A soft 25 mm bushing, 14.5 mm tall with a 1.2 mm chamfer at its end, would creep sideways and chafe if it pressed straight on the cast body of a skateboard truck. Design what goes between them. It threads over a 9.53 mm kingpin and rests on a flat cast seat, about 22 mm each way with rounded edges. It must keep the bushing central on the pin and stop its end spreading while the truck steers, under a thrust of up to 1.1 kN in a landing. Every millimetre it adds under the bushing is lost from the kingpin's thread. It sees dust and some damp. The yearly need is 100,000.

A shallow steel cup does both jobs: its floor spreads the thrust and its rim holds the bushing. Pressing it from 1 mm DC01 strip is quick and cheap at 100,000 a year, and costs the kingpin only 1 mm of its length.

The inside is 25 mm across with straight walls, to fit the bushing. The rim stands 3.5 mm above the floor. That is enough to contain the bushing's end, while most of its height stays free to bulge and tilt.

The inner corner has a 2 mm radius, twice the sheet's thickness, so that the strip draws without tearing; the bushing's chamfer makes room for it. The 9.8 mm hole slips over the pin with little play, which keeps cup and bushing central. Blackening gives light protection against rust.

CAD program (FreeCAD, mm):

```python
"""Large cup washer."""

import FreeCAD as App
import Part
from FreeCAD import Vector

BARREL_D = 25
CUP_T = 1
CUP_R = 2
CUP_HOLE = 9.8
LARGE_CUP_H = 4.5


def cup_form(floor_d, height, wall=0):
    """The room in a cup washer whose floor is at z = 0, or with wall its outside."""
    form = Part.makeCylinder(floor_d / 2 + wall, height + wall, Vector(0, 0, -wall))
    bottom = [e for e in form.Edges if e.BoundBox.ZMax < height / 2]
    return form.makeFillet(CUP_R + wall, bottom)


LARGE_CUP = (BARREL_D, LARGE_CUP_H - CUP_T)

hole = Part.makeCylinder(CUP_HOLE / 2, LARGE_CUP_H, Vector(0, 0, -CUP_T))
result = cup_form(*LARGE_CUP, CUP_T).cut(cup_form(*LARGE_CUP)).cut(hole)
Part.show(result)
```
